The head of our treatment unit tilts together with a cast fork, and friction holds the fork on the arm's tongue. I need the piece that passes the clamping force through one cheek, so that the cheek itself needn't bend.

Datum is the outer face of the friction disc, a ring of 27 mm outside and 17 inside, bonded to the tongue. Going outward, the cheek's inner face is at 2.6 mm and its outer face at 9. The cheek has a 12 mm reamed bore on the axis, and an M8 bolt runs through everything. Outside, a knob presses a disc spring, 16 mm across with an 8.2 mm bore, at about 1000 N. A 4 mm dowel, 9.5 mm off the axis, sticks out of the cheek to 0.4 mm from the disc.

The joint must hold 3.5 N m, and tilting must not unscrew the knob. 200 a year.

The force has to go through the cheek, so the part is a disc with a hub that slides in the cheek's bore. It is turned from free-cutting steel and blackened.

The disc is 27 mm across, to cover the friction ring, and 2 mm thick, which leaves 0.6 mm to the cheek. The hub is 11.92 mm in diameter, a sliding fit in 12. It ends 10 mm from datum, 1 mm proud of the cheek, so the spring presses on the hub and not on the casting. That 1 mm is also the allowance for wear.

A 4.03 mm hole at 9.5 mm fits over the dowel. Without it the friction disc could hold the plate back while the fork turns, and the spring and knob with it, so the knob could unscrew.

With 1000 N, a mean radius of 11 mm and a friction of 0.2, this face gives 2.2 N m. The opposite cheek's face gives as much, so 4.4 N m stands against 3.5. The bore is 8.1 mm for the bolt.

CAD program (build123d, mm):

```python
"""Thrust plate. Slides on its hub and a dowel in the fork's cheek and presses the discs, so that the fork needn't bend.."""

from math import acos, sin, tan
from build123d import *

Z = Vector(0, 0, 1)
SHEET = 2
DISC_D = 27
THRUST_D = 12
THRUST_L = 8
KEY_R, KEY_PIN = 9.5, 4  # the dowel that keeps the thrust plate from turning


def facing(at, way):
    """A place whose z points along way."""
    return Location(Plane(origin=at, z_dir=way))


def outline(points, plane=Plane.XY):
    """A face through corners (u, v), or (u, v, radius) where they are rounded."""
    corners, ends = [Vector(*p[:2]) for p in points], []
    for k, p in enumerate(corners):
        if radius := points[k][2] if len(points[k]) > 2 else 0:
            a, b = (corners[k - 1] - p).normalized(), (corners[(k + 1) % len(corners)] - p).normalized()
            half = acos(a.dot(b)) / 2
            ends.append((p + a * (radius / tan(half)), p + (a + b).normalized() * (radius / sin(half) - radius), p + b * (radius / tan(half))))
        else:
            ends.append((p,))
    edges = []
    for end, following in zip(ends, ends[1:] + ends[:1]):
        edges += [Edge.make_three_point_arc(*end)] if len(end) > 1 else []
        edges += [Edge.make_line(end[-1], following[0])] if (end[-1] - following[0]).length > 1e-6 else []
    face = Face(Wire(edges))
    return plane * (face if face.normal_at().Z > 0 else -face)


def spin(points):
    """Revolves a half section (r, z) about z."""
    revolve(outline(points, Plane.XZ), Axis.Z)


def hole(at, way, d, depth, **more):
    return dict(at=tuple(Vector(at)), along=tuple(Vector(way).normalized()), d=d, depth=depth, **more)


def reamed(at, way, d, depth, **more):
    return hole(at, way, round(d - (0.5 if d > 13 else 0.2), 1), depth, ream=d, **more)


def drill(holes):
    """Drilled, reamed, tapped and countersunk holes; the depth is to the full diameter's end."""
    for h in holes:
        r = h.get("ream", h["d"]) / 2
        mouth = h.get("tap", 2 * r) / 2
        sink = max(h.get("countersink", 0) / 2 - mouth, 0)
        half = [(0, -1), (mouth + sink, -1), *([(mouth + sink, 0), (mouth, sink)] if sink else [])]
        half += [(mouth, h["tap_depth"]), (r, h["tap_depth"])] if "tap" in h else []
        half += [(r, h["depth"]), *[(h["d"] / 2, h["depth"])] * ("ream" in h), (0, h["depth"] + 0.3 * h["d"])]
        add(facing(h["at"], h["along"]) * Solid.revolve(outline(half, Plane.XZ), 360, Axis.Z), mode=Mode.SUBTRACT)


THRUST_R, THRUST_END = THRUST_D / 2 - 0.04, SHEET + THRUST_L
THRUST_HALF = [(4.05, 0), (DISC_D / 2 - 0.5, 0), (DISC_D / 2, 0.5), (DISC_D / 2, SHEET), (THRUST_R, SHEET), (THRUST_R, THRUST_END - 0.3), (THRUST_R - 0.3, THRUST_END), (4.05, THRUST_END)]
THRUST_HOLES = [reamed((KEY_R, 0, 0), Z, KEY_PIN + 0.03, SHEET + 2)]

with BuildPart() as part:
    spin(THRUST_HALF)
    drill(THRUST_HOLES)

result = part.part
```
